- Carries the six inner spring contacts of an RJ45 jack while their tails are pressed into a circuit board, then slides with them into the front housing.
- Datum: the axis of the contacts' front bends; y runs back, z up (mm).
- Inner contacts: x ±0.51, ±1.53 and ±2.55, strip 0.4 thick. Bends have an inside radius of 1.745; beams run back 0.48 wide, centred at z -1.945. Those at x 2.55, 0.51 and -1.53 rise by 2.6 from y 0.6 on.
- Two outer contacts, x ±3.57, come up from below behind y 2.9 to z -0.6. All tails widen to 1.4 over the last 0.6 before the board.
- Board: front at y 8.0.
- Housing track: from y -2.3 and z -2.145; 12.2 wide up to z 0.2, 10.8 wide up to z 2.7.
- The contacts must flex freely. V-0 plastic.
- 5,000,000 a year.

Six contacts have to hook on easily, stay in line and still flex. A round nose of 1.5 mm radius lies inside their bends with 0.245 mm to spare.

Below the deck each beam has a groove 0.62 mm wide, which leaves 0.07 mm at either side. The ribs between the grooves are 0.40 mm wide. From y 1.0 on, three grooves become slots right through the deck, so that the raised beams can step up. Behind y 2.6 the deck's outer parts are cut away for the two outer contacts.

Rails and lower flanges at both sides run in the housing's track. The flanges end 0.1 mm before the board, which traps the sled. The rails stop 1.2 mm before it, because the outer contacts' tails reach x 4.27 there and would touch them.

It is moulded in PC V0, gated at a flange.

CAD program (OpenSCAD, mm):

```openscad
/* Sled. */

$fn = 96;

PLAY = 0.1;
FAR = 20; // clear of every piece
PLUG_Z = 7;
PITCH = 1.02;
LANES = [for (pin = [1:8]) (4.5 - pin) * PITCH];
CREST_Y = 12.4;
TRACK_Y = 2.1;
GROOVE_W = 0.62;
STRIP_T = 0.4;
ARM_Y = 4.9;
ARM_ANGLE = 25;
INNER_Y = 4.4;
INNER_Z = 4.4;
INNER_TAPER = 0.5;
BEND_R = (PLUG_Z - INNER_Z) * cos(ARM_ANGLE) - (ARM_Y - INNER_Y) * sin(ARM_ANGLE) - STRIP_T / 2;
TAB_L = 0.6;
RAIL_X = [4.25, 5.3];
RAIL_Z = [-BEND_R - STRIP_T / 2, 2.5];
RAIL_R = 0.5;
MANDREL_R = 1.5;
DECK_L = 6;
DECK_Z = 1;
DECK_SLOT_Y = 1;
DECK_NOTCH_Y = 2.6;
FLANGE_X = [4.7, 5.9];

front = TRACK_Y - INNER_Y + PLAY;
tail = CREST_Y - INNER_Y;
eps = 0.01;
deck_w = 2 * (RAIL_X[0] + eps); // runs slightly into the rails

module both_sides() {
    for (side = [0, 1]) mirror([side, 0, 0]) children();
}

// side view of a rail, from its lower front corner
module rail_profile() {
    l = tail - 2 * TAB_L - front;
    h = RAIL_Z[1] - RAIL_Z[0];
    polygon([
        [0, 0], [l, 0], [l, h],
        for (a = [90 : 360 / $fn : 180]) [RAIL_R + RAIL_R * cos(a), h - RAIL_R + RAIL_R * sin(a)]
    ]);
}

module rail() {
    translate([RAIL_X[0], front, RAIL_Z[0]])
        rotate([90, 0, 90])
            linear_extrude(RAIL_X[1] - RAIL_X[0]) rail_profile();
    translate([FLANGE_X[0], front, RAIL_Z[0]])
        cube([FLANGE_X[1] - FLANGE_X[0], tail - PLAY - front, -RAIL_Z[0]]);
}

// cutter along a lane, from y to past the tail
module lane_cut(x, y) {
    translate([x, y + FAR / 2, 0]) cube([GROOVE_W, FAR, FAR], center = true);
}

// deck: a round nose in the contacts' bends, a groove for each inner one, and a slot for each beam that steps up
module deck() {
    difference() {
        union() {
            rotate([90, 0, 90]) linear_extrude(deck_w, center = true) {
                circle(MANDREL_R);
                translate([0, -MANDREL_R]) square([DECK_L, DECK_Z + MANDREL_R]);
            }
            difference() {
                translate([-deck_w / 2, INNER_TAPER, RAIL_Z[0]])
                    cube([deck_w, DECK_L - INNER_TAPER, -RAIL_Z[0]]);
                both_sides() for (i = [1:3]) lane_cut(LANES[i], 0);
            }
        }
        for (i = [1:2:5]) lane_cut(LANES[i], DECK_SLOT_Y);
        both_sides()
            translate([LANES[1] + GROOVE_W / 2, DECK_NOTCH_Y, -FAR / 2]) cube(FAR);
    }
}

union() {
    both_sides() rail();
    deck();
}
```
